Drinks spilled on an indoor robot run down its 80 mm column and must not pass the cap that surrounds it. The cap's hole is 83 mm, and beneath it, concentric with the column, lies a flat land out to 89 mm to which the seal is fixed; the next part below is 14.6 mm away from that land. The cap is now and then slid up the column by hand and must come back without tools, and 100 seals a year are needed.

The gap to close is 1.5 mm all round, and the cap may sit slightly off centre, so the seal should be soft and wider than the gap. A flat ring of closed-cell foam does this: it doesn't soak up liquid, and it still slides when the cap is lifted.

The bore is 77.2 mm, so the column squeezes the foam by 1.4 mm on each side. The outside is 88 mm, just inside the edge of the land, which leaves 2.5 mm of width for the adhesive outside the cap's hole. The ring is 5 mm thick and keeps 9.6 mm clear of the part below.

Self-adhesive sheet cut by laser needs no tool, and the ring sticks straight on the land.

The model, in CadQuery:

```python
"""Column seal."""

import cadquery as cq

SEAL = (88, 5)
SEAL_SQUEEZE = 1.4
COLUMN_D = 80


def tube(bore, outside, length):
    return cq.Workplane("XY").circle(outside / 2).circle(bore / 2).extrude(length)


result = tube(COLUMN_D - 2 * SEAL_SQUEEZE, *SEAL)
```
